A robot's leg plugs into its body through this part, which locks the leg every 5 degrees and lets it turn once it is drawn out 5 mm. Measured inward from the leg's seam, the leg offers a 27.8 mm barrel from 10.5 to 45.4 mm, with a 0.8 mm fillet at its foot and two 5 mm ribs centred 11.8 mm above the axis and 3.6 mm to each side, bored for 2.2 mm screws, barrel and ribs narrowing from these widths at the foot by 0.6 degrees a side; the body has a socket for 72 teeth between 32.0 and 33.8 mm in diameter from 18.5 to 22.5 mm, an 11.3 mm hole through a wall from 50 to 52 mm, and a removable steel fork from 52.1 to 53.2 mm with a 9.4 mm slot. Wires and a 5 × 2.5 mm plug pass through; the load is 5 N m about the axis and 118 N 28.5 mm outside the seam, on 40,000 a year.

Teeth this small, pulled apart and pushed home by hand, want a tough plastic, so the sleeve is moulded in PA6. It slips over the barrel with 0.1 mm of play all round, and the two ribs carry the torque.

The 72 teeth are 0.9 mm high and end 23 mm from the seam, so a pull of 5 mm frees them. The 11 mm stub ends at 56.5 mm and is then still 1.5 mm deep in its hole, lead-in included, which guides the leg while it turns. Teeth and stub have lead-ins, because they are put back by feel.

Socket and hole lie about 30 mm apart, so the wheel's 118 N puts some 190 N on the stub, right beside its shoulder. The groove for the fork is 8.8 mm across and lies almost wholly beyond the wall, where it sees only the axial pull. Two slides form it.

A funnel leads the wires into a 6.8 mm bore. The gate is on the stub's free end, which keeps the seating rim clean.

CAD program (CadQuery, mm):

```python
"""Toothed sleeve. Its origin is on the leg's axis, in the seam; z runs outward, so heights inward of the seam are negative."""

import math
import cadquery as cq

DRAFT = 0.6  # degrees, on every moulded wall
LEAD_IN, LONG_LEAD_IN = 0.3, 0.8  # chamfers on what goes together, and on what is put back by feel
LEG_WALL = 1.6
LEG_FILLET = LEG_WALL / 2
INNER_Z = -10.5
BARREL_D = 27.8
BARREL_Z = -45.4
KEYS, KEY_D = [(-3.6, 11.8), (3.6, 11.8)], 5  # screw bosses along the barrel, which key the sleeve
INDEX_TEETH = 72
INDEX_TIP_D = 33.7
INDEX_ROOT_D = 31.9
INDEX_Z = -23
SLEEVE_D, SLEEVE_Z, SLEEVE_PLAY = 31.5, -47, 0.1
SHOULDER_D, SHOULDER_Z = 17, -49.8  # it stops the leg with its groove under the retainer
STUB_D = 11
STUB_Z = -56.5
STUB_BORE = 6.8
NECK_D, NECK_Z = 8.8, (-53.4, -51.7)  # groove for the retainer
SMALL_HOLE = 2.5


def polar(at, radius, angle):
    return at[0] + radius * math.cos(math.radians(angle)), at[1] + radius * math.sin(math.radians(angle))


def tapered(corners, start, end, draft=DRAFT):
    """A counterclockwise outline drawn from height start to end, narrowing on the way (widening, if draft is negative)."""
    inset = abs(end - start) * math.tan(math.radians(draft))
    near = [cq.Vector(x, y, start) for x, y in corners]
    inward = [cq.Vector(0, 0, 1).cross((b - a).normalized()) for a, b in zip(near, near[1:] + near[:1])]
    far = [
        p + (m + n) * (inset / (1 + m.dot(n))) + cq.Vector(0, 0, end - start)
        for p, m, n in zip(near, inward[-1:] + inward[:-1], inward)
    ]
    walls = [[near[i - 1], near[i], far[i], far[i - 1]] for i in range(len(near))]
    faces = [cq.Face.makeFromWires(cq.Wire.makePolygon(points, close=True)) for points in [near, far, *walls]]
    return cq.Workplane(obj=cq.Solid.makeSolid(cq.Shell.makeShell(faces)))


def posts(places, d, start, end, draft=DRAFT):
    """Round posts or pins, d across at height start, narrowing toward end."""
    length = abs(end - start)
    tip = d / 2 - length * math.tan(math.radians(draft))
    way = cq.Vector(0, 0, end - start)
    feet = [cq.Vector(*at, start) for at in places]
    return cq.Workplane("XY").newObject(
        [
            cq.Solid.makeCone(d / 2, tip, length, p, way) if draft else cq.Solid.makeCylinder(d / 2, length, p, way)
            for p in feet
        ]
    )


def lead_in(places, d, mouth, way, size=LEAD_IN):
    """Chamfers of holes that run up (way 1) or down (-1) from the height of their mouths."""
    return posts(places, d + 2 * size, mouth, mouth + way * 2 * size, 45)


def index_outline():
    """The teeth that set a leg's angle."""
    step, corners = 360 / INDEX_TEETH, []
    for k in range(INDEX_TEETH):
        for d, part in ((INDEX_ROOT_D, -0.38), (INDEX_TIP_D, -0.14), (INDEX_TIP_D, 0.14), (INDEX_ROOT_D, 0.38)):
            corners.append(polar((0, 0), d / 2, (k + part) * step))
    return corners


def sleeve_room():
    room = posts([(0, 0)], BARREL_D + 2 * SLEEVE_PLAY, INNER_Z, BARREL_Z)
    room = room.union(posts(KEYS, KEY_D + 2 * SLEEVE_PLAY, INNER_Z, BARREL_Z))
    for places, d, size in (([(0, 0)], BARREL_D, LEG_FILLET), (KEYS, KEY_D, 0.5)):  # the lead-in clears the fillet at the barrel's foot
        room = room.union(lead_in(places, d + 2 * SLEEVE_PLAY, INNER_Z, -1, size))
    funnel = (  # a funnel leads the wires into the stub
        cq.Workplane("XZ")
        .polyline([(0, BARREL_Z), (0, SHOULDER_Z), (STUB_BORE / 2, SHOULDER_Z), (SHOULDER_D / 2, BARREL_Z)])
        .close()
        .revolve(360, (0, 0, 0), (0, 1, 0))
    )
    return room.union(funnel)


def make_sleeve():
    sleeve = (
        tapered(index_outline(), INNER_Z, INDEX_Z)
        .intersect(posts([(0, 0)], SLEEVE_D, INDEX_Z, INNER_Z + 1, -45))  # leads the teeth in
        .union(posts([(0, 0)], SLEEVE_D, INDEX_Z, SLEEVE_Z))
        .union(posts([(0, 0)], SHOULDER_D, SLEEVE_Z, SHOULDER_Z, 30))
        .union(posts([(0, 0)], STUB_D, SHOULDER_Z, NECK_Z[1]))
        .union(posts([(0, 0)], NECK_D, *NECK_Z, 0))
        .union(posts([(0, 0)], STUB_D - 0.1, NECK_Z[0], STUB_Z))
    )
    sleeve = sleeve.edges("<Z").chamfer(LONG_LEAD_IN)
    sleeve = (
        sleeve.edges("%CIRCLE")
        .filter(lambda e: abs(e.Center().z - NECK_Z[0]) < 0.01)
        .sort(lambda e: e.radius())[-1]
        .chamfer(LEAD_IN)
    )
    return (
        sleeve.cut(sleeve_room())
        .cut(posts([(0, 0)], STUB_BORE, SHOULDER_Z, STUB_Z, -DRAFT))
        .cut(posts(KEYS, SMALL_HOLE, BARREL_Z, SLEEVE_Z, 0))
    )


result = make_sleeve()
```
